Between a rover's suspension and its wheel drive stands an upright. Datum: the axle's centre on the drive's mounting face; depths run towards the rover, in mm.
- Drive: pilot 28 across and 4 long; four M5 screws on a 38 circle at 45 degrees; a 4 dowel on that circle, straight up; a 2 mm O-ring of 50 bore.
- Two side cheeks, 9.5 thick, carry the pivots. Over both, the width is 60. Each has M5 screws 25 above and 29 below the axle, and 4 dowels 42 above and below, all 20 deep.
- Cable: an elbow gland with M16 thread on the axle line. Its collar is 21 across, its nut 2.8 thick, and it leads upwards.
- Loads: 1000 N fore and aft, 111 outside the face; or 1000 N inwards, 130 below the axle.
- IP65 towards the drive.
- 120 a year.

One milled block of 6061 takes the drive on its face and the cheeks on two ribs behind. The face is 60 wide, which leaves 2.3 mm beside the O-ring groove of 55.4 mm outside diameter.

The plate is 14 mm thick. The drive's M5 holes end 1.8 mm short of its back, so no water passes along the threads. A 28 mm bore, 10 deep, takes the drive's pilot and below it the gland's nut, which clamps on the remaining 4 mm wall.

Two ribs, each 9.5 wide and 12 high, leave a 22 mm channel for the gland's 21 mm collar. The cheeks' M5 threads run through the full rib. The dowel seats are reamed through both ribs at once, so the two cheeks line up.

The fore and aft load gives 111 N m. Tipping about the plate's edge, it pulls the worst of the four screws with about 1.1 kN, easy for an M5.

The model, in CadQuery:

```python
"""Upright."""

import math
import cadquery as cq

PITCH = {3: 0.5, 4: 0.7, 5: 0.8, 6: 1, 8: 1.25, 12: 1.5, 16: 1.5}  # M12 and M16 are the fine threads of cable glands
CORD_WIDE = 2.7
CORD_DEEP = 1.5
UPRIGHT_W = 60
UPRIGHT_T = 14
UPRIGHT_TOP = 53
UPRIGHT_FOOT = -51
RIB_H = 12
RIB_GAP = 22
CHEEK_T = 9.5
CHEEK_SCREWS = (25, -29)
CHEEK_DOWELS = (42, -42)
CHEEK_DOWEL = 4
CAP_FLOOR = 4
CAP_PILOT = 28
CAP_PCD = 38
CAP_RING = 50
DOWEL_L = 8
DOWEL_PRESS = 0.02
CAP_DOWEL = 4
ELBOW_WALL = 4
GLAND_HOLE = 16.3
SIDES = (-1, 1)


def polar(r, degrees):
    return (r * math.cos(math.radians(degrees)), r * math.sin(math.radians(degrees)))


def circle_of(pcd, angles):
    return [polar(pcd / 2, a) for a in angles]


def drilled(points, d, depth):
    """Blind holes down from the top face, ending in the drill's point."""
    hole = (
        cq.Workplane("XZ")
        .polyline([(0, 0), (d / 2, 0), (d / 2, -depth), (0, -depth - 0.3 * d)])
        .close()
        .revolve(360, (0, 0, 0), (0, 1, 0))
        .val()
    )
    return cq.Workplane("XY").pushPoints(points).eachpoint(lambda loc: hole.moved(loc))


def tapped(points, m, depth):
    """A blind hole is drilled two pitches deeper than its thread, and ends in the drill's point."""
    core = round(m - PITCH[m] + 0.001, 1)
    thread = cq.Workplane("XY").pushPoints(points).circle(m / 2).extrude(-depth)
    return thread.union(drilled(points, core, depth + 2 * PITCH[m]))


def reamed(points, d, depth):
    bore = cq.Workplane("XY").pushPoints(points).circle(d / 2).extrude(-depth)
    return bore.union(drilled(points, round(d - 0.2, 1), depth))


TONGUE_W = UPRIGHT_W - 2 * CHEEK_T
RIB_W = (TONGUE_W - RIB_GAP) / 2
CHEEK_SCREW_AT = -UPRIGHT_T - RIB_H / 2
CORNERWISE = (45, 135, 225, 315)
UPRIGHT_HOLES = tapped(circle_of(CAP_PCD, CORNERWISE), 5, 9.3)
RIB_HOLES = (
    cq.Workplane("YZ")
    .pushPoints([(y, CHEEK_SCREW_AT) for y in CHEEK_SCREWS])
    .circle(5 / 2)
    .extrude(UPRIGHT_W / 2, both=True)
)
RIB_SEATS = (
    cq.Workplane("YZ")
    .pushPoints([(y, CHEEK_SCREW_AT) for y in CHEEK_DOWELS])
    .circle((CHEEK_DOWEL - DOWEL_PRESS) / 2)
    .extrude(UPRIGHT_W / 2, both=True)
)  # reamed in line
CAP_DOWEL_AT, CAP_DOWEL_IN = polar(CAP_PCD / 2, 90), DOWEL_L - CAP_FLOOR + 0.5
DOWEL_SEAT = reamed([CAP_DOWEL_AT], CAP_DOWEL - DOWEL_PRESS, CAP_DOWEL_IN + 1)

tall, middle = UPRIGHT_TOP - UPRIGHT_FOOT, (UPRIGHT_TOP + UPRIGHT_FOOT) / 2

# two ribs, with a channel for the cable gland between them
ribs = (
    cq.Workplane("XY", origin=(0, 0, -UPRIGHT_T))
    .pushPoints([(s * (RIB_GAP + RIB_W) / 2, middle) for s in SIDES])
    .rect(RIB_W, tall)
    .extrude(-RIB_H)
)

upright = (
    cq.Workplane("XY")
    .center(0, middle)
    .rect(UPRIGHT_W, tall)
    .extrude(-UPRIGHT_T)
    .union(ribs)
    .faces(">Z")
    .workplane(origin=(0, 0, 0))
    .circle(CAP_PILOT / 2)
    .cutBlind(-(UPRIGHT_T - ELBOW_WALL))  # takes the cap's pilot, and under it the gland's nut
    .faces(">Z")
    .workplane(origin=(0, 0, 0))
    .circle(GLAND_HOLE / 2)
    .cutBlind(-UPRIGHT_T)
    .faces(">Z")
    .workplane(origin=(0, 0, 0))
    .circle(CAP_RING / 2 + CORD_WIDE)
    .circle(CAP_RING / 2)
    .cutBlind(-CORD_DEEP)
    .cut(UPRIGHT_HOLES)
    .cut(RIB_HOLES)
    .cut(RIB_SEATS)
    .cut(DOWEL_SEAT)
)

result = upright
```
